- Cross member in the base of a 95 kg benchtop robot. It ties the two side rails, supports the deck and passes load to the feet.
- Datum: centre line x = 0, the rib's own front plane y = 0, base underside z = 0.
- Side rails: inner faces at x ±445, M5 threads at y 14, z 22 and 98.
- Deck: underside at z 110, M5 threads at x ±175 and ±275, y 15.
- Floor sheet: top at z 2, held by M4 screws from below at x ±110 and ±330, y -15.
- Feet: M8 studs at x ±390, y -15, tops 44 across, on the front and rear ribs only. With both stations fully loaded, the mass centre lies about 60 mm behind the middle between the feet, so each rear foot takes about 370 N and each front one about 190 N.
- Many low-voltage looms cross at mid-height. Mains leads cross at x ±325 and must stay apart from them; others run along the rear rib.
- One design for all three places, 450 a year.

Deck screws lie behind the rib's plane and floor screws in front of it, which suggests a Z section. It is 2 mm steel, laser-cut, bent and zinc-plated, with one 30 mm flange under the deck and another over the floor. Tabs 28 mm long turn back at both ends and screw to the side rails. The flanges stop 3 mm short of the tabs, so the bends don't meet.

The feet bear on the lower flange. Their 44 mm tops reach under the bend, but it curves up from them, so the flange carries the push as a short shelf, 13 mm from the foot's axis to the bend. At a rear foot that is 370 × 13 = 4,810 N·mm. Spread over about 70 mm of the 2 mm sheet, it makes about 103 MPa; even soft DC01 sheet yields at 140 or more, so the flange holds.

Eight windows of 70 × 50 with 12 mm corners pass the looms. Mains gets its own 20 mm bushed holes at x ±325, between windows, and three clip holes higher up. Floor and foot threads are clinch nuts, since 2 mm is too thin to tap for M8. All ribs have the same holes; the middle one leaves its foot holes empty.

The model, in CadQuery:

```python
"""Rib. A Z section across the base: the deck lies on its top flange, the floor and the feet hang under the other."""

import cadquery as cq

CLEARANCE = {3: 3.4, 4: 4.5, 5: 5.5, 8: 9}
CLINCH = {3: (4.2, 6.3, 1.5), 4: (5.4, 7.9, 2), 8: (10.5, 12.7, 5.5)}  # hole, body, height
SHEET = 2
BEND_IN, BEND_OUT = SHEET, 2 * SHEET
HALF_WIDTH = 475
BASE_H = 120
DECK_T = 10
POST_W = 30
PORTS = (22, 98)
INNER_X = HALF_WIDTH - POST_W
RIB_FLANGE = 30
RIB_TAB = 14
RIB_WINDOWS, RIB_WINDOW, RIB_WINDOW_Z, RIB_WINDOW_R = (-380, -270, -160, -50, 50, 160, 270, 380), (70, 50), 52, 12  # for 24 V and signals
MAINS_X, MAINS_Z, MAINS_CLIP_X, MAINS_CLIP_Z = 325, 59, (-215, 0, 215), 91  # 220 V has holes of its own
DECK_SCREW_X, FLOOR_SCREW_X, FOOT_X = (-275, -175, 175, 275), (-330, -110, 110, 330), (-390, 390)
BUSH_HOLE = 20


def holes(plane, spots, d, depth):
    """Round cutters of diameter d at spots on plane."""
    return plane.pushPoints(spots).circle(d / 2).extrude(depth)


top = BASE_H - DECK_T
bottom = 2 * SHEET

# web with the deck and floor flanges
flanges = (
    cq.Workplane("YZ")
    .moveTo(RIB_FLANGE, top)
    .lineTo(BEND_OUT, top)
    .tangentArcPoint((0, top - BEND_OUT), relative=False)
    .lineTo(0, bottom + BEND_IN)
    .tangentArcPoint((-BEND_IN, bottom), relative=False)
    .lineTo(-RIB_FLANGE, bottom)
    .lineTo(-RIB_FLANGE, bottom - SHEET)
    .lineTo(-BEND_IN, bottom - SHEET)
    .tangentArcPoint((SHEET, bottom + BEND_IN), relative=False)
    .lineTo(SHEET, top - BEND_OUT)
    .tangentArcPoint((BEND_OUT, top - SHEET), relative=False)
    .lineTo(RIB_FLANGE, top - SHEET)
    .close()
    .extrude(INNER_X - 5, both=True)
)

# web with the end tabs
tabs = (
    cq.Workplane("XY", origin=(0, 0, PORTS[0] - 10))
    .moveTo(-INNER_X, 2 * RIB_TAB)
    .lineTo(-INNER_X, BEND_OUT)
    .tangentArcPoint((-INNER_X + BEND_OUT, 0), relative=False)
    .lineTo(INNER_X - BEND_OUT, 0)
    .tangentArcPoint((INNER_X, BEND_OUT), relative=False)
    .lineTo(INNER_X, 2 * RIB_TAB)
    .lineTo(INNER_X - SHEET, 2 * RIB_TAB)
    .lineTo(INNER_X - SHEET, BEND_OUT)
    .tangentArcPoint((INNER_X - BEND_OUT, SHEET), relative=False)
    .lineTo(-INNER_X + BEND_OUT, SHEET)
    .tangentArcPoint((-INNER_X + SHEET, BEND_OUT), relative=False)
    .lineTo(-INNER_X + SHEET, 2 * RIB_TAB)
    .close()
    .extrude(PORTS[1] + 6.5 - (PORTS[0] - 10))
)

windows = (
    cq.Workplane("XZ")
    .pushPoints([(x, RIB_WINDOW_Z) for x in RIB_WINDOWS])
    .rect(*RIB_WINDOW)
    .extrude(-SHEET)
    .edges("|Y")
    .fillet(RIB_WINDOW_R)
)

front = cq.Workplane("XZ")
deck = cq.Workplane("XY", origin=(0, 0, top))
floor = cq.Workplane("XY", origin=(0, 0, SHEET))
end = cq.Workplane("YZ", origin=(-INNER_X, 0, 0))

result = (
    flanges.union(tabs)
    .cut(windows)
    .cut(holes(front, [(x, MAINS_Z) for x in (-MAINS_X, MAINS_X)], BUSH_HOLE, -SHEET))
    .cut(holes(front, [(x, MAINS_CLIP_Z) for x in MAINS_CLIP_X], CLINCH[3][0], -SHEET))
    .cut(holes(deck, [(x, RIB_FLANGE / 2) for x in DECK_SCREW_X], CLEARANCE[5], -SHEET))
    .cut(holes(end, [(RIB_TAB, z) for z in PORTS], CLEARANCE[5], 2 * INNER_X))
    .cut(holes(floor, [(x, -RIB_FLANGE / 2) for x in FLOOR_SCREW_X], CLINCH[4][0], SHEET))
    .cut(holes(floor, [(x, -RIB_FLANGE / 2) for x in FOOT_X], CLINCH[8][0], SHEET))
)
```
